Please design the hard centre of a small caster roller at the tail of a pet robot.

Measure from the middle of the roller, along its axle. The axle is a plain steel pin 3 mm across that stays still in a fork; the core turns on it, with no oil. The fork's cheeks stand 23.7 mm apart. A soft tread will be moulded round the core. It fills a ball of 26 mm, cut off at 11.3 mm to either side, and must neither creep sideways nor come loose.

When a pet leans on the tail, the roller carries 40 N. At full speed, 1.5 m/s, it turns at about 1,100 rpm. Hair and dust get in. The robot needs one, so 50,000 a year.

PA6 runs on a dry steel pin and keeps its form while the hot tread is moulded over it, so the core can be its own bearing and no bush is needed.

It is 23 mm long, which leaves 0.7 mm of end play between the cheeks. The bore is 3.2 mm in the middle and widens slightly toward both ends, as two core pins meet there and must draw out. Each mouth is opened further, so the pin finds its way in.

Outside, the core is a slim sleeve of 8.2 to 8.6 mm with a collar of 10.4 mm round its middle. The tread closes over both flanks of that collar and cannot creep sideways, even if the bond lets go. The collar is also where the mould parts and where the gate sits, so the tread covers any mark they leave.

CAD program (OpenSCAD, mm):

```openscad
// Roller core.

$fn = 96;

ROLLER_W = 23;
CORE_D = 10.4;
AXLE_D = 3;

half = ROLLER_W / 2;
bore = AXLE_D / 2 + 0.1;

// An [r, z] profile turned about z.
module turned(profile) {
    rotate_extrude() polygon(profile);
}

turned([
    [bore + 0.4, -half],
    [CORE_D / 2 - 1.1, -half],
    [CORE_D / 2 - 0.9, -2],
    [CORE_D / 2 - 0.05, -1.5],
    [CORE_D / 2, 0],
    [CORE_D / 2 - 0.05, 1.5],
    [CORE_D / 2 - 0.9, 2],
    [CORE_D / 2 - 1.1, half],
    [bore + 0.4, half],
    [bore + 0.12, half - 0.3],
    [bore, 0],
    [bore + 0.12, 0.3 - half]
]);
```
